The electronics of an outdoor robot stand on a round steel deck under a dome. This part is the dome's upright lower half. Heights are from the deck, radii from the dome's axis.
- Deck: six M4 screws from below at radius 154, the first at 30 degrees from forward. A foam ring, radius 147 to 164, is 3 mm thick and must be squeezed to 2.
- Top: a cap of 161 mm inner radius is glued on, its edge at height 127.
- A translucent band, 2 mm thick, 163.6 mm outer radius, lies round it from 110 to 127.
- A stop button and a reset button, with 22 mm threads and flat seals, at height 62, at 180 and 200 degrees.
- Modem antennas work inside.
- A hard slap on the stop button, 250 N.
- Snow, down to -15 °C; 20 a year.

Antennas inside rule out metal, and 20 a year do not justify a mould for a ring 328 mm across. It is printed in PA12 powder, which needs no supports under inward flanges, and painted.

The wall is 3 mm thick. At height 110 it steps in to a neck of 161.5 mm radius for the band. The inside steps in too, so 3.5 mm remain there. Above the band a spigot of 160.4 mm radius stands 6 mm into the cap and leaves 0.6 mm for glue.

At the foot a flange 17 mm wide presses the foam. Six bosses hold threaded inserts and end in 8 mm collars that reach the deck, so tightening always stops with the foam at 2 mm.

Button seals need a flat face on a round wall. Two discs of 42 mm, 6 mm thick, give one outside for the seal and one inside for the nut, and spread the slap into the wall.

The model, in OpenSCAD:

```openscad
// Dome wall. The band lies round its neck, and the cap sits on its spigot.

$fn = 96;

GASKET_T = 2;
COLLAR_D = 8;
PANEL_HOLE = 22.5;
DOME_R = 164;
DOME_WALL = 3;
BAND_Z = [110, 127];
BAND_T = 2;
SPIGOT_TOP = 133;
BUTTON_Z = 62;
BUTTON_ANGLES = [180, 200];

inner = DOME_R - DOME_WALL;
neck = DOME_R - BAND_T - 0.5;
spigot = DOME_R - DOME_WALL - 0.6;
eps = 0.01;

module at_dome_screws() {
    for (k = [0:5])
        rotate([0, 0, 30 + k * 60])
            translate([DOME_R - 10, 0, 0])
                children();
}

// Puts z = 0 on the button's outer face, with z pointing out of the dome.
module at_buttons() {
    for (a = BUTTON_ANGLES)
        rotate([0, 0, a])
            translate([DOME_R + 1, 0, BUTTON_Z])
                rotate([0, 90, 0])
                    children();
}

module wall() {
    rotate_extrude($fn = 360)
        polygon([
            [DOME_R - 17, GASKET_T],
            [DOME_R, GASKET_T],
            [DOME_R, BAND_Z[0]],
            [neck, BAND_Z[0]],
            [neck, BAND_Z[1]],
            [spigot, BAND_Z[1]],
            [spigot, SPIGOT_TOP],
            [inner - 3, SPIGOT_TOP],
            [inner - 3, BAND_Z[0] - 3],
            [inner, BAND_Z[0] - 8],
            [inner, GASKET_T + 4],
            [DOME_R - 17, GASKET_T + 4]
        ]);
}

difference() {
    union() {
        wall();
        at_dome_screws() {
            translate([0, 0, GASKET_T])
                cylinder(d = 12, h = 13);
            cylinder(d = COLLAR_D, h = GASKET_T + 1);
        }
        at_buttons()
            translate([0, 0, -6])
                cylinder(d = 42, h = 6);
    }
    at_dome_screws()
        translate([0, 0, -eps])
            cylinder(d = 5, h = 10 + eps);
    at_buttons()
        translate([0, 0, -6 - eps])
            cylinder(d = PANEL_HOLE, h = 6 + 2 * eps);
}
```
